The lower half of the gearbox that turns a robot vacuum's side brush. Datum: brush axis and the chassis seat, heights upward; x runs toward the motor.

- The chassis has a 10.3 mm hole under the brush axis, and screw bosses at height 9.8 at (19, ±15.5) and (58.5, 0) for 2.9 mm screws.
- A lid with the motor closes the case at 11.8.
- Brush gear: 27.2 across, from 2.8 to 5.5, on a journal that runs down through the case and tapers from 7 mm to 6.85. A felt washer turns under it at −3.6.
- Gears on fixed 2 × 10 pins: at x 16.5, 18.6 across, from 2.7, pin top at 10.7; at x 28.5, 15.7 across, from 5.5, pin top at 12.4.
- Motor axis at x 38.5; two screw heads, 5 across, hang under the lid 11 to either side.
- Brush torque 0.06 N m at 161 rpm, and up to 0.15 N m at stall.
- Within 17 of the brush axis on the outer side. Hair and dust below. 100,000 a year.

The gears need true centres under load, which points to glass-filled nylon, moulded as a tub with 1.6 mm walls and floor.

Each end has a radius of 16 mm: at the brush for the large gear, at the motor for the screw heads. The waist between them is 24 mm wide, enough for the smaller gears.

The brush's journal runs directly in the case. The bearing reaches from just under the gear down through the chassis to −3.8, 6.5 mm long, and presses 0.2 mm into the felt. Its bore narrows from 7.16 to 7.03 mm as the journal tapers, so the play stays at 0.17 mm. When the gear sinks 0.1 mm onto the bearing, the felt sinks with it and is still pressed by 0.1 mm, which keeps hair out. A bearing that ended at −3.5, just clear of the felt, would then leave a gap of 0.2 mm, and a hair is 0.05 to 0.1 mm thick. The worst tooth force is 0.15 / 0.0132 = 11 N, so a separate bush isn't needed.

Two 4.6 mm posts hold the pins in 1.98 mm holes, a light press that suits stiff nylon. They end 0.1 mm under their gears. Three ears at the rim, 2 mm thick, rest on the chassis bosses, so the same screws can clamp the lid.

The part in CadQuery (millimetres):

```python
"""Side gear case. The brush axis is the z axis; the chassis seat, the brief's height 0, lies at z = 20.6."""

import math
import cadquery as cq

DRAFT, LEAD_IN = 0.6, 0.3
THIN_CORNER_R = 0.8
CLEAR_L = 3.2
LAYER = 2.8
PIN_D = 2
FILLED_FIT = 0.02
GEAR_FLOAT = 0.1
MOTOR_MESH, FIRST_MESH = (0.5, 10, 30), (0.5, 12, 36)
BRUSH_MESHES = ((0.6, 11, 44), FIRST_MESH, MOTOR_MESH)
SIDE_CASE_Z = 20.6
SIDE_LID_Z = 32.4
SIDE_CASE_R = 16
SIDE_EARS = ((19, 15.5), (19, -15.5), (58.5, 0))


def tan(degrees):
    return math.tan(math.radians(degrees))


def step(start, length, angle):
    return start[0] + length * math.cos(math.radians(angle)), start[1] + length * math.sin(math.radians(angle))


SIDE_SHAFTS = [(sum(module * (pinion + wheel) / 2 for module, pinion, wheel in BRUSH_MESHES[:k]), 0) for k in range(4)]


def level(z):
    return cq.Workplane("XY", origin=(0, 0, z))


def hull(a, ra, b, rb, z):
    """The outline round two circles (centre, radius), at height z."""
    way = math.degrees(math.atan2(b[1] - a[1], b[0] - a[0]))
    spread = math.degrees(math.acos((ra - rb) / math.dist(a, b)))
    return (
        level(z)
        .moveTo(*step(a, ra, way + spread))
        .threePointArc(step(a, ra, way + 180), step(a, ra, way - spread))
        .lineTo(*step(b, rb, way - spread))
        .threePointArc(step(b, rb, way), step(b, rb, way + spread))
        .close()
    )


def bore(at, diameter, z0, z1, draft=DRAFT):
    """The core of a hole of that diameter at its mouth z0, where it has a lead-in, down to z1."""
    radius = diameter / 2
    profile = [
        (0, z0),
        (radius + LEAD_IN, z0),
        (radius, z0 - LEAD_IN),
        (radius - (z0 - z1 - LEAD_IN) * tan(draft), z1),
        (0, z1),
    ]
    core = cq.Workplane("XZ").polyline(profile).close().revolve(360, (0, 0, 0), (0, 1, 0))
    return core.translate((at[0], at[1], 0))


CLUSTER_L = 2 * LAYER
SIDE_LAYERS = [SIDE_LID_Z - 0.7 - k * LAYER for k in range(3)]  # upper faces of the three wheels
SIDE_FLOOR = SIDE_CASE_Z + 1.6
SIDE_PIN_Z = (23, 21.3)
BRUSH_TOP = 16


def side_case_block(inset, z1):
    """The case outline, less the inset, from the lid down to z1, narrowing by the draft."""
    length, depth = SIDE_SHAFTS[3][0], z1 - SIDE_LID_Z
    end = level(SIDE_LID_Z).circle(SIDE_CASE_R - inset).extrude(depth, taper=DRAFT)
    middle = (
        level(SIDE_LID_Z)
        .center(length / 2, 0)
        .rect(length, 2 * (12 - inset))
        .extrude(depth, taper=DRAFT)
    )
    return middle.union(end).union(end.rotate((length / 2, 0, 0), (length / 2, 0, 1), 180))


case = side_case_block(0, SIDE_CASE_Z)
# the upright edges in the four inside corners, then the rim of the underside
case = (
    case.edges()
    .filter(lambda e: SIDE_CASE_Z + 1 < e.Center().z < SIDE_LID_Z - 1 and abs(e.Center().y) > 5)
    .fillet(THIN_CORNER_R + 1.6)
)
case = case.faces("<Z").edges().fillet(THIN_CORNER_R + 1.6)

for ear in SIDE_EARS:
    case = case.union(hull(ear, 3.4, (min(ear[0], 50), ear[1] / 2), 3.5, SIDE_LID_Z).extrude(-2))

room = side_case_block(1.6, SIDE_FLOOR).faces("<Z").edges().fillet(THIN_CORNER_R)
case = case.cut(room)

hub_top = SIDE_LAYERS[2] - LAYER
# presses into the felt, which is 1 thick
case = case.union(level(SIDE_CASE_Z).circle(5).extrude(BRUSH_TOP + 0.8 - SIDE_CASE_Z, taper=DRAFT))
case = case.union(level(SIDE_FLOOR).circle(5).extrude(hub_top - SIDE_FLOOR))
case = case.cut(bore((0, 0), 7.16, hub_top, BRUSH_TOP))

for at, layer, foot in zip(SIDE_SHAFTS[2:0:-1], SIDE_LAYERS, SIDE_PIN_Z):
    top = layer - CLUSTER_L - GEAR_FLOAT
    case = case.union(level(SIDE_FLOOR).center(*at).circle(4.6 / 2).extrude(top - SIDE_FLOOR, taper=DRAFT))
    case = case.cut(bore(at, PIN_D - FILLED_FIT, top, foot, 0))

case = case.cut(level(SIDE_LID_Z - 2).pushPoints(SIDE_EARS).circle(CLEAR_L / 2).extrude(2))

result = case
```
